- Each of these ribs ties a fan-shaped air bellows to the hinge that it opens about. Two per product, 80 a year.
- Datum: hinge axis and the bellows' middle plane. Radii run out from the axis, widths along it.
- The rib hangs on two bushes of 14.9 mm diameter, end to end, and must line up freely with its pull.
- Three other ribs share those bushes. Free widths for this one: -9.7 to -6.8 mm and 4.1 to 7.0 mm. The eyes between have a 10 mm outer radius and swing past.
- The rib runs in a cloth tunnel. Outer cloth: radius 34.6 to 117.4, 76.8 mm wide, corners 18 mm near the axis and 34 mm far from it. Liner: radius 38.6 to 113.4, 68.8 mm wide, corners 27 and 30 mm. On the side near the axis, the outer cloth has a notch 39.2 mm wide, in the middle, where the rib comes out toward the bushes.
- Load: 300 N outward, spread round the liner, thousands of times a day.
- Bare edges touch woven cloth.

The tunnel leaves only 4 mm of depth for a ring that takes 300 N in bending, so the rib is milled from 7075-T6 plate. About 140 MPa is expected at the worst place, still to be tested. Tumbling afterwards takes off edges that would chafe the cloth.

The ring is 5 mm thick. It follows the outer cloth outside and the liner inside; their different corner radii make it about 9 mm deep at the two corners near the hinge.

From there a yoke 34 mm wide narrows to a fork with two eyes, each 2.5 mm thick. The slot between them runs out to a radius of 30 mm, well past the neighbours' 10 mm eyes. The eyes stand at unequal distances from the middle, so the nearer one takes 60%, or 180 N.

Their bores are 15.5 mm, loose by 0.6 mm on the bush, so that the rib finds its own line.

The part in OpenSCAD (millimetres):

```openscad
// End rib.

$fn = 192;

BELLOWS_HALF = 40;
// inner and outer corners
BELLOWS_ROUND = [20, 36];
LINER_ROUND = [33, 36];
// a rib's ring; the radii keep it within the outer cloth, which slopes toward the hinge beside the rib
RING_DEPTH = 4;
RING_W = 5;
RING_OUTSIDE = [33.05, 118.35];
RING_INSIDE = [32.9, 119.1];
// the eyes hang loose on their bushes, so that each rib lines up with its pull
EYE_R = 10;
EYE_D = 15.5;
STEM_END = 26;
YOKE_HALF = 17;
YOKE_FILLET = 4;
NOTCH_HALF = 19.6;
CROTCH = 30;
END_EYES = [[-9.5, -7], [4.3, 6.8]];
OUTER_LAP = 0.8;
OUTER_T = 0.8;
RING = [OUTER_LAP + OUTER_T, OUTER_LAP + OUTER_T + RING_DEPTH];
YOKE_FOOT = RING_OUTSIDE[0] + RING[0];

// The bellows' section between two radii.
module oval(radii, inset, rounds) {
    r_in = rounds[0] - inset;
    r_out = rounds[1] - inset;
    y = BELLOWS_HALF - inset;
    hull()
        for (way = [-1, 1]) {
            translate([radii[0] + inset + r_in, way * (y - r_in)]) circle(r_in);
            translate([radii[1] - inset - r_out, way * (y - r_out)]) circle(r_out);
        }
}

module rib_outline() {
    oval(RING_OUTSIDE, RING[0], BELLOWS_ROUND);
}

// A rib's outline in the plane of its ring: the stem widens to a yoke, which spreads its pull along the ring.
module rib_plan(eyes) {
    low = eyes[0][0];
    high = eyes[len(eyes) - 1][1];
    offset(r = -YOKE_FILLET) offset(delta = YOKE_FILLET) {
        rib_outline();
        polygon([
            [-EYE_R, low], [STEM_END, low],
            [YOKE_FOOT, -YOKE_HALF], [YOKE_FOOT + 1, -YOKE_HALF],
            [YOKE_FOOT + 1, YOKE_HALF], [YOKE_FOOT, YOKE_HALF],
            [STEM_END, high], [-EYE_R, high]
        ]);
    }
}

module rib_window() {
    oval(RING_INSIDE, RING[1], LINER_ROUND);
}

// Where the stem's upper (1) or lower (-1) slope leaves the eye.
function stem_tangent(way) =
    let (angle = atan2(RING_W / 2, STEM_END) + acos(EYE_R / norm([STEM_END, RING_W / 2])))
    [EYE_R * cos(angle), way * EYE_R * sin(angle)];

// The eye and stem, seen along the hinge axis.
module stem_profile() {
    difference() {
        union() {
            circle(EYE_R);
            polygon([
                stem_tangent(-1), [STEM_END, -RING_W / 2], [YOKE_FOOT + 1, -RING_W / 2],
                [YOKE_FOOT + 1, RING_W / 2], [STEM_END, RING_W / 2], stem_tangent(1)
            ]);
        }
        circle(d = EYE_D);
    }
}

module slot(length, width) {
    hull()
        for (way = [-1, 1])
            translate([way * (length - width) / 2, 0]) circle(d = width);
}

module end_rib(eyes) {
    difference() {
        union() {
            intersection() {
                rotate([90, 0, 0])
                    linear_extrude(2 * NOTCH_HALF, center = true) stem_profile();
                linear_extrude(2 * (EYE_R + 1), center = true) rib_plan(eyes);
            }
            linear_extrude(RING_W, center = true) rib_outline();
        }
        linear_extrude(2 * RING_W, center = true) rib_window();

        // the gaps between neighbouring eyes
        for (i = [0 : len(eyes) - 2]) {
            y0 = eyes[i][1];
            y1 = eyes[i + 1][0];
            translate([0, (y0 + y1) / 2, 0])
                linear_extrude(2 * (EYE_R + 1), center = true) slot(2 * CROTCH, y1 - y0);
        }
    }
}

end_rib(END_EYES);
```
